- Grips a BT30 pull stud through four 6 mm steel balls, with 3.5 kN. The stud has an 11 mm knob, a 7 mm neck and a 45° grip face. Datum: the stud's end, tool clamped.
- The balls' centres lie 7.7 mm ahead of the datum, backed by the shaft's 20 mm bore. On release the gripper moves 4.5 mm forward, where a 24 mm recess lets the balls out by 2 mm.
- With no tool, the balls must not fall inward.
- A drawbar pulls from behind: M10 x 1 stem with its tip 4 mm behind the datum, a 12 mm pilot, and a shoulder at 24.3 mm to tighten against. The joint must not loosen.
- Cleaning air at 6 bar leaves the drawbar's tip and must not reach the springs behind the gripper.
- Studs may arrive up to 3.1 mm off centre, lying against the 17.2 mm throat of the shaft's socket.
- 300 a year, each to last 300,000 strokes.

The outside is 19.98 mm, so the shaft's bore guides it with 0.02 mm of play. An 11.3 mm bore takes the knob. Its mouth is a 120° countersink, 17.3 mm wide and 1.7 mm deep, which catches a stud up to (17.3 − 11) / 2 = 3.15 mm off centre, against the 3.1 mm asked for. A plain 1.7 mm chamfer would catch only 1.85 mm, and a stud lying against the throat could butt on the front face. The countersink ends 0.7 mm ahead of the ball holes.

Each ball sits in a 6.1 mm radial hole that ends in a spherical seat. The seat breaks into the knob bore with an opening of about 5.6 mm, so the ball reaches the stud but can't drop through.

Each ball pulls with 875 N on the bridge of metal in front of its hole. That bridge is about 2.4 mm thick. The countersink leaves it about 8 mm² at each side, so it shears at 875 / (2 × 8 mm²) = 55 MPa.

Behind are an O-ring groove, the M10 x 1 thread and the pilot. Two flats, 17 mm across, take a spanner, and an M3 screw locks the joint. The O-ring seals only the outside: with a dry thread, air could still creep along the M10 thread and out through the M3 hole to the springs. So the M10 thread is degreased and assembled with a medium-strength sealing threadlocker, which fills that path and cures before the air is turned on. A spanner can still undo the joint.

The ball seats need a hard skin, so it is turned from 16MnCr5, milled with a ball cutter, case-hardened and ground.

CAD program (CadQuery, mm):

```python
"""Gripper; z = 0 is its front end, 13.2 mm ahead of the clamped stud's end, and z runs rearward."""

from math import radians, tan
import cadquery as cq

PITCH = {3: 0.5}  # of the tapped holes
EDGE = 0.5
SLIDE = 0.02  # play of the drawbar's ground guides


def spaced(count, start=0):
    return [start + 360 * i / count for i in range(count)]


GUIDE_BORE = 20
BALL_D, BALL_Z, BALL_ANGLES = 6, 5.5, spaced(4)
GRIPPER_D, GRIPPER_L, KNOB_BORE, KNOB_DEPTH, PILOT_D, PILOT_Z, STEM_THREAD = GUIDE_BORE - SLIDE, 37.5, 11.3, 18, 12, 31, 10
KNOB_MOUTH, KNOB_LEAD_ANGLE = 17.3, 120  # catches a stud up to 3.15 mm off centre
LIP_PLAY = 0.3  # of a ball, from the guide bore inward to its spherical seat
BALL_SEAT_CIRCLE = GUIDE_BORE - BALL_D - 2 * LIP_PLAY
BALL_HOLE_D, BALL_HOLE_DEPTH = BALL_D + 0.1, (GRIPPER_D - BALL_SEAT_CIRCLE) / 2
FLATS, FLATS_L = 17, 8  # for a spanner
GRIPPER_LOCK_Z = (PILOT_Z + GRIPPER_L) / 2
LOCK_THREAD, LOCK_THREAD_DEPTH, LOCK_DEPTH = 3, 5.5, 7
LOCK_D, LOCK_SINK = LOCK_THREAD - PITCH[LOCK_THREAD], LOCK_THREAD + PITCH[LOCK_THREAD]
SEAL_ROOT, SEAL_Z, SEAL_WIDTH = 16.8, 20, 2.7


def point_length(d, point=118):
    return d / 2 * tan(radians(90 - point / 2))


def drill(z, outline):
    """A drill along X into the rim at height z, from (diameter, distance outside the rim) pairs."""
    rim = GRIPPER_D / 2
    points = [(rim + x, d / 2) for d, x in outline]
    return (
        cq.Workplane("XY", origin=(0, 0, z))
        .polyline([*points, (points[-1][0], 0)])
        .close()
        .revolve(360, (0, 0, 0), (1, 0, 0))
    )


# turned body with its stepped bore; threadlocker seals the M10 thread against the cleaning air
gripper = (
    cq.Workplane("XY")
    .circle(GRIPPER_D / 2)
    .extrude(GRIPPER_L)
    .faces("<Z or >Z")
    .edges()
    .chamfer(EDGE)
    .faces(">Z")
    .workplane()
    .cboreHole(STEM_THREAD, PILOT_D, GRIPPER_L - PILOT_Z)
    .faces("<Z")
    .workplane()
    .cskHole(KNOB_BORE, KNOB_MOUTH, KNOB_LEAD_ANGLE, KNOB_DEPTH)
)
gripper = gripper.faces(">Z").edges(cq.selectors.RadiusNthSelector(0)).chamfer(EDGE)

# seal groove
gripper = gripper.cut(
    cq.Workplane("XY", origin=(0, 0, SEAL_Z))
    .circle(GRIPPER_D / 2)
    .circle(SEAL_ROOT / 2)
    .extrude(SEAL_WIDTH)
)

# ball holes with their spherical seats
ball_drill = drill(BALL_Z, [
    (0, -BALL_HOLE_DEPTH - point_length(BALL_HOLE_D)),
    (BALL_HOLE_D, -BALL_HOLE_DEPTH),
    (BALL_HOLE_D, 1),
])
ball_seat = cq.Workplane("XY", origin=(BALL_SEAT_CIRCLE / 2, 0, BALL_Z)).sphere(BALL_D / 2)
for angle in BALL_ANGLES:
    gripper = gripper.cut(ball_drill.rotate((0, 0, 0), (0, 0, 1), angle))
    gripper = gripper.cut(ball_seat.rotate((0, 0, 0), (0, 0, 1), angle))

# tapped hole for the lock screw
gripper = gripper.cut(drill(GRIPPER_LOCK_Z, [
    (0, -LOCK_DEPTH - point_length(LOCK_D)),
    (LOCK_D, -LOCK_DEPTH),
    (LOCK_D, -LOCK_THREAD_DEPTH),
    (LOCK_THREAD, -LOCK_THREAD_DEPTH),
    (LOCK_THREAD, (LOCK_THREAD - LOCK_SINK) / 2),
    (LOCK_SINK, 0),
    (LOCK_SINK, 1),
]))

# spanner flats
gripper = gripper.cut(
    cq.Workplane("XY", origin=(0, 0, GRIPPER_L))
    .pushPoints([(0, GRIPPER_D / 2), (0, -GRIPPER_D / 2)])
    .rect(GRIPPER_D, GRIPPER_D - FLATS)
    .extrude(-FLATS_L)
)

result = gripper
```
